Radio-frequency power enters a plasma chamber through this roof plate. Points are x/y in mm, from the chamber's middle and the front flange's rear face.

- Side plates, 12.5 thick and 305 apart inside, meet its underside. The front flange has a recess 1.5 deep, its edge 11.8 above the roof's inner face. The back plate's rim is at y 355.5. Neighbours are 6061, joined permanently and vacuum tight.
- A ceramic bush, 23.4 across, passes at -110/78. Its 40 mm collar seals on top with an O-ring 29 x 3.
- A metal flange holds the bush, with 0.1 of play over its collar, by four M4 on a 52 circle, at 45 degrees, and takes 11 A of RF back from the roof.
- Matching box, 4.8 kg, on M4 legs: -150/35, -70/35, -146/324, 31/324.
- Inside, a bracket on M4: 94/62, 116/62.
- Air load 0.101 MPa; oxygen plasma inside.
- 150 a year.

The roof is a pressure wall, a seal seat and part of the RF return at once. Bare 6061 plate, 12.5 mm thick, does all three: it welds to the box, takes a fine seal face and conducts well. It is milled.

As a strip across 305 mm it sees 0.75 x 0.101 x 305² / 12.5² = 45 MPa at mid-span. Beside the feedthrough's hole bending is 0.59 of that, but doubled, and on 10.2 mm under the groove: 2 x 0.59 x 45 x (12.5 / 10.2)² = 80 MPa.

The hole is 24 mm, which leaves 0.3 mm round the ceramic. The O-ring's groove is 2.3 mm deep, a squeeze of 23%, or 20% where the O-ring lifts the collar by its 0.1 mm of play. It ends at 36.8 mm, inside the 40 mm collar.

All screw holes are blind and leave 1.9 mm of metal, so none can leak. Rebates 1.5 mm deep locate the sides. The front end is milled to 11.5 mm for the flange's recess, and its inner edge is bevelled 5 mm for the sealing weld.

The model, in CadQuery:

```python
"""Chamber roof."""

import math
import cadquery as cq

BOTH = (-1, 1)
PITCH = {3: 0.5, 4: 0.7, 5: 0.8, 6: 1, 8: 1.25}
ROOF_RING = (29, 3)
GLANDS = {1.5: (2, 1.15), 2: (2.6, 1.55), 2.5: (3.2, 1.95), 3: (3.9, 2.3)}  # face grooves by cord: wide and deep
SEAL_Y = -32
PLATE = 16
WALL_Y = SEAL_Y + PLATE
ROOM = 305
ROOM_DEEP = 370
WALL = 12.5
REBATE = 1.5
TENON_T = 11.5
TENON_LONG = 2
WELD_VEE = 5  # flange and walls are bevelled inside to a 90 degree groove so deep, which holds the sealing weld
SHELL = ROOM + 2 * WALL
WALL_LONG = ROOM_DEEP - PLATE
WALL_THREADED = 7.5
PORT_X = 105
STAY_Y = 58
STAY_SCREWS = [(12, s * 11) for s in BOTH]
FEED_X = -110
FEED_Y = 62
FEED_CIRCLE = 52
BUSH_D = 24
MATCH_X = -80
HOOD_SCREW_X = 111
LEG_YS = (19, 308)
LEG_PITCH = 80
MATCH_STUDS = [(FEED_X - MATCH_X + s * LEG_PITCH / 2, LEG_YS[0]) for s in BOTH] + [(HOOD_SCREW_X, LEG_YS[1])]
MATCH_LEGS = MATCH_STUDS + [(-66, LEG_YS[1])]


def circle_of(d, start, count=4):
    return [(d / 2 * math.cos(a), d / 2 * math.sin(a)) for a in (math.radians(start + k * 360 / count) for k in range(count))]


def shifted(points, x, y):
    return [(x + u, y + v) for u, v in points]


def core_size(d):
    return round(d - PITCH[d], 1)


def tapped(d, points, z, way, depth):
    """Blind threads from height z, up or down by way, drilled three pitches deeper."""
    core = core_size(d)
    drill = depth + 3 * PITCH[d]
    profile = [
        (0, 0),
        (d / 2, 0),
        (d / 2, depth),
        (core / 2, depth),
        (core / 2, drill),
        (0, drill + 0.3 * core),  # the drill's point
    ]
    thread = (
        cq.Workplane("XZ")
        .polyline([(r, z + way * h) for r, h in profile])
        .close()
        .revolve(360, (0, 0), (0, 1))
        .val()
    )
    return cq.Workplane("XY").pushPoints(points).eachpoint(lambda loc: thread.moved(loc))


# the sides stand in rebates of the inner face
plate = (
    cq.Workplane("XZ", origin=(0, -REBATE, 0))
    .polyline([
        (-SHELL / 2, 0),
        (SHELL / 2, 0),
        (SHELL / 2, REBATE - WALL),
        (ROOM / 2, REBATE - WALL),
        (ROOM / 2, -WALL),
        (-ROOM / 2, -WALL),
        (-ROOM / 2, REBATE - WALL),
        (-SHELL / 2, REBATE - WALL),
    ])
    .close()
    .extrude(-(WALL_LONG + 2 * REBATE))
)

tenon_step = cq.Workplane("XY", origin=(0, -REBATE, TENON_T - WALL)).box(
    SHELL, TENON_LONG, WALL - TENON_T, centered=(True, False, False)
)
bevel = (  # it stops at the sides, and leaves no channel behind them
    cq.Workplane("XY", origin=(0, -REBATE - 1, -WALL))
    .slot2D(ROOM + 2 * WELD_VEE, 2 * (WELD_VEE + 1))
    .extrude(WELD_VEE + 0.5, taper=45)
)
plate = plate.cut(tenon_step).cut(bevel)

seat = (FEED_X, FEED_Y - WALL_Y, 0)
bore, cord = ROOF_RING
wide, deep = GLANDS[cord]
bush = cq.Workplane("XY", origin=seat).circle(BUSH_D / 2).extrude(-WALL)
gland = cq.Workplane("XY", origin=seat).circle(bore / 2 + wide).circle(bore / 2).extrude(-deep)
plate = plate.cut(bush).cut(gland)

top_points = shifted(circle_of(FEED_CIRCLE, 45), *seat[:2]) + shifted(MATCH_LEGS, MATCH_X, -WALL_Y)
stay_points = [(PORT_X + v, STAY_Y - u - WALL_Y) for u, v in STAY_SCREWS]
plate = plate.cut(tapped(4, top_points, 0, -1, WALL_THREADED))
plate = plate.cut(tapped(4, stay_points, -WALL, 1, WALL_THREADED))

result = plate
```
